- It sits inside a drone's arm tube near the inner end and stops the leads from chafing on the tube's cut edge and on a screw.
- Tube bore: 37 mm across four flats, with round corners on a circle of 42 mm.
- The 3 mm screw comes through the top wall 18 mm from the tube's end and stands 1 mm into the bore. The guide may start 20 mm from the end or deeper.
- Leads: two power leads of 5 mm, which leave for plug contacts 11 mm apart, and one signal lead of 2 mm. They come through the tube with their plugs already on; the power leads share one plug of 10 x 21 mm.
- Constant vibration in flight. It must stay in place with nothing that could damage a lead.
- 12,000 are needed each year.

Rubber answers both demands: it can't cut a lead, and it holds itself in the tube. EPDM stands damp and ageing outdoors.

The outline copies the bore but is 0.3 mm larger on every side, 37.6 mm across flats, so the guide is pushed in under slight pressure. The flats stop it turning. At 5 mm thick it resists tipping and can still be die-cut from sheet.

The two power leads get 5 mm holes, 11 mm apart like their contacts, so they run straight to the plug. These lie 6.5 mm below the centre. The signal lead's hole is 4 mm above it, and its edge stays 11 mm below the screw's tip. At least 6 mm of rubber is left between holes.

All three holes are the same size, so the thin signal lead lies loose in its own.

With closed holes the guide couldn't be fitted: no plug passes a 5 mm hole. So each hole is slit through to the rim, 9.8 mm straight down from each power hole and 12.3 mm straight up from the signal hole. The leads are laid in from the side, and the tube presses the slits shut. The die that cuts the outline makes the slits too. Its blades take no rubber away; the program draws the slits 0.1 mm wide only so that they show.

CAD program (build123d, mm):

```python
"""Lead guide. It stands in the arm's inner end, just past the retaining screw, and holds the leads clear of that screw and of the tube's edge.

Here y points up, and z runs along the tube, away from its inner end; it starts at the guide's face, not at the tube's end."""

from build123d import *

GRIP = 0.6  # by which rubber parts are tight on their seats
TUBE_FLATS, TUBE_CORNERS, TUBE_WALL = 40, 45, 1.5
ARM_LEAD_D = 5
ARM_LEAD_Z = -6.5
THROTTLE_LEAD_Z = 4
XT90_PITCH = 11
GUIDE_T, GUIDE_HOLES = 5, [(-XT90_PITCH / 2, ARM_LEAD_Z), (XT90_PITCH / 2, ARM_LEAD_Z), (0, THROTTLE_LEAD_Z)]
GUIDE_SLIT = 0.1  # a blade's cut, which takes no rubber away; drawn this wide to show


def disc(d, z=0, at=((0, 0),), bore=0, plane=Plane.XY):
    """Circles or rings at a height over a plane."""
    with BuildSketch(plane.offset(z)) as discs:
        with Locations(*at):
            Circle(d / 2)
            if bore:
                Circle(bore / 2, mode=Mode.SUBTRACT)
    return discs.sketch


def tube_section(grow=0):
    """The inner arm: four flats with round corners."""
    with BuildSketch() as section:
        Rectangle(TUBE_FLATS + 2 * grow, TUBE_FLATS + 2 * grow)
        Circle(TUBE_CORNERS / 2 + grow, mode=Mode.INTERSECT)
        fillet(section.vertices(), 5 + grow)
    return section.sketch


def lead_guide_outline():
    return tube_section(GRIP / 2 - TUBE_WALL)


with BuildPart() as guide:
    extrude(lead_guide_outline(), GUIDE_T)
    extrude(disc(ARM_LEAD_D, 0, GUIDE_HOLES), GUIDE_T, mode=Mode.SUBTRACT)
    for x, y in GUIDE_HOLES:  # slit to the nearer rim, up or down, so that the leads go in with their plugs on
        with Locations((x, y, 0)):
            Box(GUIDE_SLIT, TUBE_FLATS / 2, GUIDE_T, align=(Align.CENTER, Align.MIN if y > 0 else Align.MAX, Align.MIN), mode=Mode.SUBTRACT)

result = guide.part
```
